- One spring has to hold the inner ends of two parallel guide rods up against a fixed plate in a disc drive, with about 5 N on each.
- Datum: spindle axis, z = 0 on the chassis' outer face, rods on the -z side. Sizes in mm.
- Rods: 2.97 in diameter, along x, axes at y 25.2 and -23.8, z -3.99. The plate is above them.
- The spring may bear on the chassis' outer face. It can pass through at two gaps: from x 2.70 at y 15.6 to 20.4, and from x 6.00 at y -15.4 to -19. Beyond them, walls stand at x 3.69 and 6.99; the spring must stay on their -x side.
- On that face, a ring of beads 0.35 high, at radius 9.2, is open only at 67 to 77 and 306 to 325 degrees from +x. Inside it is a motor hole of 8.9 diameter.
- Indoor use, up to 60 °C; 500,000 a year.

Both rods need the same upward pull, and the chassis face lies between them. A single bent wire can therefore serve both: its spine rests on the face, and a leg at each end drops through a gap and reaches under a rod.

A straight leg has 0.99 mm between a gap's edge and the wall beyond it, so the wire is 0.9 mm. The longer lever runs from the main rod to the edge of the face, 25.2 - 15.6 = 9.6 mm. At 5 N the moment is 48 N mm, and the stress 32 x 48 / (π x 0.9³) = 670 MPa. That calls for spring-hard wire, and 301 stainless needs no plating.

The spine has a kink. It leads the wire through both openings in the bead ring and past the motor hole; a straight spine would ride on a bead.

A wire former makes it. The legs are bent further than they sit, by 12 to 13 degrees, to give the preload. The force is still to be measured.

The part in CadQuery (millimetres):

```python
"""Bridge spring."""

from math import tan
import cadquery as cq

SHEET = 0.91
PAD_DROP = 0.38
MAIN_FORKS = (4.6, 81)
SECOND_FORKS = (7.9, 78.5)
PLATE_T = 1.21
PLATE_Z = -(SHEET + PAD_DROP + PLATE_T)
ROD_D, MAIN_Y, SECOND_Y = 2.97, 25.2, -23.8
ROD_Z = PLATE_Z - ROD_D / 2
WIRE_D, WIRE_BEND = 0.9, 1.3
ON_PLATE = WIRE_D / 2
UNDER_ROD = ROD_Z - (ROD_D + WIRE_D) / 2
BRIDGE_XS = (MAIN_FORKS[0] - SHEET - 0.5, SECOND_FORKS[0] - SHEET - 0.5)
BRIDGE_PATH = [(BRIDGE_XS[0], MAIN_Y + 2.5, UNDER_ROD), (BRIDGE_XS[0], 16.8, UNDER_ROD), (BRIDGE_XS[0], 16.8, ON_PLATE), (BRIDGE_XS[0], 5.9, ON_PLATE),
               (BRIDGE_XS[1], 2.4, ON_PLATE), (BRIDGE_XS[1], -16.5, ON_PLATE), (BRIDGE_XS[1], -16.5, UNDER_ROD), (BRIDGE_XS[1], SECOND_Y - 2.5, UNDER_ROD)]

corners = [cq.Vector(*c) for c in BRIDGE_PATH]
edges = []
start = corners[0]
for a, b, c in zip(corners, corners[1:], corners[2:]):
    ahead, onward = (b - a).normalized(), (c - b).normalized()
    reach = WIRE_BEND * tan(ahead.getAngle(onward) / 2)
    bend_start, bend_end = b - ahead * reach, b + onward * reach
    edges.append(cq.Edge.makeLine(start, bend_start))
    edges.append(cq.Edge.makeTangentArc(bend_start, ahead, bend_end))
    start = bend_end
edges.append(cq.Edge.makeLine(start, corners[-1]))
path = cq.Wire.assembleEdges(edges)

result = (
    cq.Workplane("XZ", origin=BRIDGE_PATH[0])
    .circle(WIRE_D / 2)
    .sweep(path, transition="transformed")
)
```
